- Drives a robot's lift carriage along a fixed, hardened rack.
- Rack: module 3, straight teeth, 20° pressure angle, 30 mm wide. Its pitch line is 31.8 mm from the shaft's axis.
- Gearbox shaft: 32 mm across, 53 mm long from its shoulder, key 10 x 8 x 45 mm standing 3 mm proud, M8 thread in the end for a cap.
- Measured from the shoulder, the rack lies from 25 to 55 mm; behind it is a solid steel seat that the pinion must not touch.
- Speed: about 625 mm/s at 200 rpm.
- Tooth force: 4.4 kN continuous, 11 kN peak, in both directions, two shifts a day. Greased, behind covers.
- Sixty a year.

625 mm/s at 200 rpm is 188 mm a turn: 20 teeth of module 3. Their pitch radius is 30 mm, and the rack's line at 31.8 asks for a profile shift of +0.6. That shift also lifts the tooth roots, leaving 8.3 mm of rim over the keyway.

The face is 54 mm long. It covers 29 mm of the rack, stops 1 mm short of the seat, and stands 1 mm past the shaft so that the end cap clamps it. At peak the teeth see about 11,000 / (29 x 3 x 0.4) = 316 MPa, so they are hobbed in 16MnCr5 and case-hardened.

The bore is ground last, 0.016 mm under the shaft. Heated to 150 °C it opens by about 0.05 mm and slides on. The shrink fit takes out the play that reversing would hammer, and the key carries the peak. The keyway's corners are rounded 0.5 mm for the quench.

The model, in FreeCAD:

```python
"""Lift pinion. The end at z = 0 sits against the shaft's shoulder; the brief's distances from there run toward -z."""

import math
import FreeCAD as App
import Part
from FreeCAD import Vector

LIFT_MODULE = 3
LIFT_TEETH = 20
LIFT_BACKLASH = 0.15
LIFT_SHIFT = 0.6  # the pinion's profile shift leaves 8.3 mm of rim over its keyway
LIFT_GEAR = dict(shaft=32, key=(10, 8, 45, 5), face=54, module=LIFT_MODULE, teeth=LIFT_TEETH, backlash=LIFT_BACKLASH, shift=LIFT_SHIFT)
KEYWAY, KEYWAY_R = 3.3, 0.5  # DIN 6885 hub depth for the key; the corners are round for the quench
SHRINK = 0.0005  # of the shaft as measured. The pinion goes on at 150 C, under its tempering heat; the fit takes up the play and holds the rated torque, the key the peak


def gear_outline(module, teeth, backlash, shift=0):
    """Involute teeth of 20 degrees, with one on +x; under the base circle, the root that a hob leaves."""
    r, step, slope = module * teeth / 2, 2 * math.pi / teeth, math.radians(20)
    base, root, tip = r * math.cos(slope), r - (1.25 - shift) * module, r + (1 + shift) * module
    involute = lambda radius: math.tan(a := math.acos(base / radius)) - a
    corner, thick = 0.2 * module, (math.pi / 2 + 2 * shift * math.tan(slope)) * module - backlash
    deep = r - root - corner
    straight = deep + corner * math.sin(slope)  # the hob's flank ends so far under the pitch circle
    low = math.hypot(r - straight, straight / math.tan(slope)) if shift else max(base, root)
    flank = [(radius := low + (tip - low) * f, thick / (2 * r) + involute(r) - involute(radius)) for f in (0, 0.15, 0.4, 0.7, 1)]
    if root < base:
        land = (math.pi * module - thick) / 2 - (r - root) * math.tan(slope) - corner * math.tan(math.pi / 4 - slope / 2)
        for roll in (1.5 * deep, 0.75 * deep, 0.3 * deep, 0):
            grown = 1 + corner / math.hypot(deep, roll)
            x, y = r - deep * grown, roll * grown
            flank = [(math.hypot(x, y), step / 2 - (land - roll) / r - math.atan2(y, x))] + flank
    at = lambda radius, a: Vector(radius * math.cos(a), radius * math.sin(a), 0)
    edges = []
    for a in (step * k for k in range(teeth)):
        points = [at(radius, a - half) for radius, half in flank]
        points.append(at(tip, a))
        points += [at(radius, a + half) for radius, half in reversed(flank)]
        points += [at(root, a + step / 2), at(root, a + step - flank[0][1])]
        edges += [Part.Arc(*points[k:k + 3]).toShape() for k in range(0, len(points) - 1, 2)]
    return Part.Face(Part.Wire(edges))


gear = LIFT_GEAR
face, width = gear["face"], gear["key"][0]

wheel = gear_outline(gear["module"], gear["teeth"], gear["backlash"], shift=gear["shift"]).extrude(Vector(0, 0, -face))
bore = Part.makeCylinder(gear["shaft"] * (1 - SHRINK) / 2, face, Vector(0, 0, -face))

keyway = Part.makeBox(gear["shaft"] / 2 + KEYWAY, width, face, Vector(0, -width / 2, -face))
upright = [e for e in keyway.Edges if abs(e.CenterOfMass.z + face / 2) < 1e-6]
keyway = keyway.makeFillet(KEYWAY_R, upright)

result = wheel.cut(bore).cut(keyway)
Part.show(result)
```
